- Shell of a large robot-arm joint. Datum: joint axis z crosses the next link's axis x at 0.
- A reducer and the motor carrier's rim, both 110 mm diameter, enter from −z to a seat at z = −33, held by twelve M4 on 102.
- The carrier's body, 93 diameter, passes through. Its rear plate, 106 diameter, is held at z = 27 by four M3 studs on 99.
- The next link meets it at x = 68: pilot 111.9 × 5, sixteen M4 on 101 at 16, 35, 55 and 74° in each quarter, an M3 locating screw at 7° from +z, a 6 mm dowel 50.5 from the centre toward −z.
- A cover ring, bore 114.2, slides back 5.5 from the front end at z = −65.5.
- The cap's joint plane crosses the axis at z = 48, rising 14° toward the link.
- Four wires, up to 2.8 thick, enter from the link.
- Peak torque 207 N m; splashes.
- 600 a year; no tool over €25,000.

A T-shaped shell with cross bores wastes most of a solid block, and a pressure die would exceed the tool limit. I have it investment cast in A356, heat treated to T6, and machine only seats, faces and threads.

The barrel is 120 outside and 112 inside. Its 4 mm wall sees 207,000 / (2π × 58² × 4) = 2.4 MPa in torsion. A 10 mm web behind the reducer's seat takes the twelve M4 threads, and its opening of 94.4 clears the motor carrier. Four ribs carry the rear plate's studs.

The front ends in a spigot of 114 for the cover ring. The port is 116 across, with a recess of 112 × 5 for the pilot and a notch for the locating screw. Pockets between its ribs keep the metal even, and one sector stays solid under the casting gate. A window 20 wide lets the wires in.

The model, in CadQuery:

```python
"""Large housing."""

import math
import cadquery as cq

PITCH = {2: 0.4, 2.5: 0.45, 3: 0.5, 4: 0.7, 5: 0.8, 6: 1, 8: 1.25, 10: 1.5, 12: 1.75, 16: 2}  # ISO 261 coarse
LEAD_IN = 0.4  # on every spigot, bore and shaft end
PIN_PLAY = 0.03  # in a reamed eye, slot or keyway
SHOULDER_OFFSET = 140.5
RECESS = 5  # depth of the socket
SLIDER_LAP = 0.5  # over the flange and over the housing's spigot
FLANGE_T = 7.5
SPANNER_PLAY = 0.5  # over the head of a standard combination spanner
COLLAR_RING = [quarter + angle for quarter in range(0, 360, 90) for angle in (16, 74)]  # degrees; a collar's screws stand in four pairs
FLANGE_RING = COLLAR_RING + [quarter + angle for quarter in range(0, 360, 90) for angle in (35, 55)]  # a large flange takes twice as many
COLLAR_DOWEL, DOWEL_OUT = (6, 12), 4.5  # takes the upper arm's torsion
NOTCH_ANGLE = 7
NOTCH_W = 3.2
NOTCH_FLAT = 0.3
STUD = 8


class Large:
    """Sizes of a joint module. Origin where its axis meets the port's; z toward the cap, x out of the port."""

    barrel_d, nose_d, wall, crease, rim, slant = 120, 117, 4, -30, 48, 14
    port, port_d, mate = 68, 116, SHOULDER_OFFSET - 68
    rib_rings, rib_floor, window = (16, 37), 34, (20, 34)
    screw, ring, ring_pcd, ring_screw, spanner = 4, FLANGE_RING, 101, 14, 4
    gear_screws = 12  # size 25 strain wave unit
    race, race_w, race_d, race_pcd, hat_t = -60, 20, 110, 102, 3
    carrier_d, carrier_t, web = 93, 4, 10
    plate, posts, post_pcd, ear = 27, 4, 99, 4

    face = -mate - RECESS  # outer face of the output flange
    back = face + FLANGE_T
    gap = spanner + SPANNER_PLAY
    nose = back + gap  # front end of the housing
    front = nose + gap + 2 * SLIDER_LAP  # the spigot takes the whole slider
    pilot_d = port_d - 4
    spigot_d = port_d - 2
    room_d = barrel_d - 2 * wall
    hat = race + race_w
    carrier = hat + hat_t
    shoulder = carrier + carrier_t
    post_thread = STUD - ear + 0.8
    gear_thread = web + 2 * PITCH[screw]


DOWEL_AT = (-Large.ring_pcd / 2, 0)
DOWEL_HOLE = DOWEL_OUT + 0.5


def polar(r, angle):
    return r * math.cos(math.radians(angle)), r * math.sin(math.radians(angle))


def circle_of(pcd, count, start=0):
    return [polar(pcd / 2, start + 360 * k / count) for k in range(count)]


def spokes(r, angles):
    """Frames at these angles, each with its x outward."""
    return [cq.Location((*polar(r, angle), 0), (0, 0, 1), angle) for angle in angles]


def level(z):
    return cq.Workplane("XY", origin=(0, 0, z))


def holes(d, depth, spots, plane):
    """Holes into the face that the plane lies on."""
    return plane.pushPoints(spots).circle(d / 2).extrude(-depth)


def drill_depth(size, thread):
    return thread + 1.6 * PITCH[size]


def tapped(size, depth, spots, plane):
    """Blind threads, with the tap drill's run-on."""
    thread = holes(size, depth, spots, plane)
    return thread.union(holes(size - PITCH[size], drill_depth(size, depth), spots, plane))


def under(z):
    """A face that looks down; its y runs the other way."""
    return cq.Workplane(cq.Plane(origin=(0, 0, z), xDir=(1, 0, 0), normal=(0, 0, -1)))


def ring_spots(m):
    return [polar(m.ring_pcd / 2, angle) for angle in m.ring]


def ring_thread(m):
    return m.ring_screw - FLANGE_T + 1.6 * PITCH[m.screw]


def port_plane(m, depth=0):
    """The port's face, or a plane that far below it, with its x along the drum's axis."""
    return cq.Workplane(cq.Plane(origin=(m.port - depth, 0, 0), xDir=(0, 0, 1), normal=(1, 0, 0)))


def socket(m, body):
    """Female half of the bayonet: recess, ring of threads, and notch and flat for the locating screw."""
    pilot_r = m.pilot_d / 2
    recess = (
        cq.Workplane("XZ")
        .polyline([
            (m.port - RECESS, 0),
            (m.port - RECESS, pilot_r),
            (m.port - LEAD_IN, pilot_r),
            (m.port, pilot_r + LEAD_IN),
            (m.port, 0),
        ])
        .close()
        .revolve(360, (0, 0, 0), (1, 0, 0))
    )
    threads = tapped(m.screw, ring_thread(m), ring_spots(m), port_plane(m, RECESS))
    inner, flat = pilot_r - 2, m.port_d / 2 - NOTCH_FLAT + NOTCH_W / 2
    notch = (
        port_plane(m)
        .transformed(rotate=(0, 0, NOTCH_ANGLE))
        .center((inner + flat) / 2, 0)
        .slot2D(flat - inner + NOTCH_W, NOTCH_W)
        .extrude(-(RECESS + NOTCH_W) / 2)
    )
    notch_flat = (
        port_plane(m)
        .transformed(rotate=(0, 0, NOTCH_ANGLE))
        .center(flat, 0)
        .slot2D(14 + NOTCH_W, NOTCH_W, 90)
        .extrude(-RECESS - 0.5)
    )
    return body.cut(recess).cut(threads).cut(notch).cut(notch_flat)


def port_pockets(m):
    """Two rings of pockets between the port's ribs, clear of the screw bosses and the wire window."""
    inner, outer = m.rib_rings
    wide, high = m.window
    gate = [polar(m.port_d, 180 + k * m.ring[0]) for k in (-1, 1)]
    return (
        cq.Sketch()
        .circle(m.pilot_d / 2 - 1)
        .circle(outer + 1, mode="s")
        .circle(outer - 1)
        .circle(inner + 1, mode="s")
        .circle(inner - 1)
        .push(spokes((inner + m.pilot_d / 2) / 2, m.ring))
        .rect(m.pilot_d / 2 - inner, 2, mode="s")
        .reset()
        .push(spokes(m.ring_pcd / 2 + 4, m.ring))
        .slot(8, 2.4 * m.screw, mode="s")
        .reset()
        .push([(high / 2, 0)])
        .rect(high + 4, wide + 4, mode="s")
        .reset()
        .polygon([(0, 0), *gate, (0, 0)], mode="s")  # solid under the gate
    )


def housing_casting(m):
    """The T-shaped shell."""
    reach = m.barrel_d
    barrel = cq.Workplane("XY").cylinder(2 * reach, m.barrel_d / 2).rotate((0, 0, 0), (0, 0, 1), 180)

    # the slimmer nose, which ends in an arch on each flank
    rise = m.crease - m.front
    waist = (
        cq.Workplane("XZ", origin=(0, reach, 0))
        .polyline([
            (-m.barrel_d / 2 - 1, m.front - 1),
            (m.barrel_d / 2 + 1, m.front - 1),
            (0, m.crease + 0.3 * rise),
        ])
        .close()
        .extrude(2 * reach)
        .edges(">Z")
        .fillet(0.35 * m.barrel_d)
        .cut(cq.Workplane("XY").cylinder(2 * reach, m.nose_d / 2))
    )

    pockets = port_plane(m).placeSketch(port_pockets(m)).extrude(m.rib_floor - m.port).cut(barrel)

    above_rim = level(m.rim).transformed(rotate=(0, -m.slant, 0)).rect(2 * reach, 2 * reach).extrude(2 * reach)
    below_front = level(m.front).rect(2 * reach, 2 * reach).extrude(-reach)

    # room round the motor, with a rib for each standoff
    web_top = m.shoulder + m.web
    ribs = (
        level(web_top)
        .polarArray(m.post_pcd / 2, 180 / m.posts, 360, m.posts)
        .rect(16, 7)
        .extrude(m.plate - web_top)
    )
    room = level(web_top).circle(m.room_d / 2).extrude(reach).cut(ribs)

    wide, high = m.window
    window = (
        port_plane(m)
        .center((high - wide / 2) / 2, 0)
        .slot2D(high + wide / 2, wide)
        .extrude(m.carrier_d / 2 - m.port)
    )

    return (
        barrel
        .union(port_plane(m).circle(m.port_d / 2).extrude(-m.port))
        .edges()
        .filter(lambda e: e.geomType() not in ("LINE", "CIRCLE"))
        .fillet(4)
        .cut(above_rim)
        .cut(below_front)
        .cut(waist)
        .union(level(m.front).circle(m.spigot_d / 2).extrude(m.nose - m.front))
        .cut(level(m.shoulder).circle(m.race_d / 2).extrude(-reach))  # the reducer's seat
        .cut(cq.Workplane("XY").cylinder(2 * reach, (m.carrier_d + 1.4) / 2))
        .cut(room)
        .cut(pockets)
        .cut(window)
    )


m = Large

lead_in = (
    cq.Workplane("XZ")
    .polyline([
        (m.race_d / 2, m.nose),
        (m.race_d / 2 + LEAD_IN, m.nose),
        (m.race_d / 2, m.nose + LEAD_IN),
    ])
    .close()
    .revolve(360, (0, 0, 0), (0, 1, 0))
)

part = (
    housing_casting(m)
    .cut(lead_in)
    .cut(tapped(m.screw, m.gear_thread, circle_of(m.race_pcd, m.gear_screws), under(m.shoulder)))
    .cut(tapped(3, m.post_thread, circle_of(m.post_pcd, m.posts, 180 / m.posts), level(m.plate)))
)
part = socket(m, part)
part = part.cut(holes(COLLAR_DOWEL[0] + PIN_PLAY, DOWEL_HOLE, [DOWEL_AT], port_plane(m, RECESS)))

result = part
```
